Design the bottom panel of a drone's equipment cage, from which a 0.6 kg lamp hangs; a hard climb makes that 13 N. From the cage's centre, with y to the rear, it meets M3 corner posts at (±46.5, ±77) mm, M3 lamp posts at (±44.5, ±55.5), side walls at x = ±49 with 14 mm tabs at y = ±28, and end walls at y = -61 and 72 with 8 mm tabs at x = ±38, all walls 2 mm thick. Two 40 mm fans below, centred at (±20.2, 0) with 4.2 mm screws 32 mm apart, draw air from above; a lamp driver on top has M3 screws at (±34, 52) and a 13 × 7 mm socket that reaches down at (20, 56), and the yearly need is 200.

The panel locates walls, posts, fans and driver, so accurate holes matter more than strength. I rout it in one set-up from 2 mm phenolic laminate, 105 × 170 mm with 6 mm corners.

The lamp posts stand about 22 mm from the corner posts. Each carries 3.3 N, so the sheet is bent by only some 70 N mm there.

Two slots, 21 mm wide and 100 mm long, lie over the fans and let them draw from the cage. Their width is set by the fan screws: the inner 4.5 mm holes keep 2 mm of sheet beside the slots. The slots run forward past the fans.

Tab slots are 2.2 mm wide for the 2 mm walls. A 16 × 10 mm opening gives the driver's socket 1.5 mm on every side.

The part in FreeCAD (millimetres):

```python
"""Cage floor."""

import FreeCAD as App
import Part
from FreeCAD import Vector

M3_CLEAR = 3.2
PLATE_T = 2
CAGE_SIZE = (105, 170)
CAGE_CORNER = 6
CAGE_POST = (46.5, 77)
SIDE_X = 49
FRONT_Y = -61
REAR_Y = 72
TAB_L = 14
TAB_PLAY = 0.2
SIDE_TABS = (-28, 28)
END_TABS = (-38, 38)
END_TAB_L = 8
FLOOR_SLOT, FLOOR_SLOT_AT = (100, 21), (19, -19)
DRIVER_Y = 52
DRIVER_SCREW = 34
DRIVER_SOCKET, DRIVER_SOCKET_AT = (13, 7, 5), (20, 4)  # the lamp's socket, which stands down through the floor
LAMP_POST = (44.5, 55.5)
FAN_P = 32
FAN_X = 20.2
FAN_SCREW_CLEAR = 4.5


def four(x, y):
    return [(x, y), (-x, y), (-x, -y), (x, -y)]


FAN_HOLES = [(s * FAN_X + x, y) for s in (-1, 1) for x, y in four(FAN_P / 2, FAN_P / 2)]
DRIVER_HOLES = [(-DRIVER_SCREW, DRIVER_Y), (DRIVER_SCREW, DRIVER_Y)]


def rounded_block(length, width, radius, x=0, y=0):
    box = Part.makeBox(length, width, PLATE_T, Vector(x - length / 2, y - width / 2, 0))
    corners = [e for e in box.Edges if e.BoundBox.ZLength > PLATE_T / 2]
    return box.makeFillet(radius, corners)


def holes(places, diameter):
    return [Part.makeCylinder(diameter / 2, PLATE_T, Vector(x, y, 0)) for x, y in places]


def slots(places, length, width, rotation=0):
    r = width / 2
    c = length / 2 - r
    wire = Part.Wire([
        Part.LineSegment(Vector(-c, -r, 0), Vector(c, -r, 0)).toShape(),
        Part.Arc(Vector(c, -r, 0), Vector(c + r, 0, 0), Vector(c, r, 0)).toShape(),
        Part.LineSegment(Vector(c, r, 0), Vector(-c, r, 0)).toShape(),
        Part.Arc(Vector(-c, r, 0), Vector(-c - r, 0, 0), Vector(-c, -r, 0)).toShape(),
    ])
    slot = Part.Face(wire).extrude(Vector(0, 0, PLATE_T))
    slot.rotate(Vector(0, 0, 0), Vector(0, 0, 1), rotation)
    return [slot.translated(Vector(x, y, 0)) for x, y in places]


def tab_slots(places, length, rotation=0):
    return slots(places, length + PLATE_T + 2 * TAB_PLAY, PLATE_T + TAB_PLAY, rotation)


def cage_plate():
    plate = rounded_block(*CAGE_SIZE, CAGE_CORNER)
    cuts = holes(four(*CAGE_POST), M3_CLEAR)
    cuts += tab_slots([(s * SIDE_X, y) for s in (-1, 1) for y in SIDE_TABS], TAB_L, 90)
    cuts += tab_slots([(x, FRONT_Y) for x in END_TABS], END_TAB_L)
    return plate.cut(cuts)


cuts = tab_slots([(x, REAR_Y) for x in END_TABS], END_TAB_L)
cuts += slots([(s * FLOOR_SLOT_AT[0], FLOOR_SLOT_AT[1]) for s in (-1, 1)], *FLOOR_SLOT, rotation=90)
cuts += holes(four(*LAMP_POST) + DRIVER_HOLES, M3_CLEAR)
cuts += holes(FAN_HOLES, FAN_SCREW_CLEAR)
cuts.append(rounded_block(DRIVER_SOCKET[0] + 3, DRIVER_SOCKET[1] + 3, 2,
                          DRIVER_SOCKET_AT[0], DRIVER_Y + DRIVER_SOCKET_AT[1]))

result = cage_plate().cut(cuts)
Part.show(result)
```
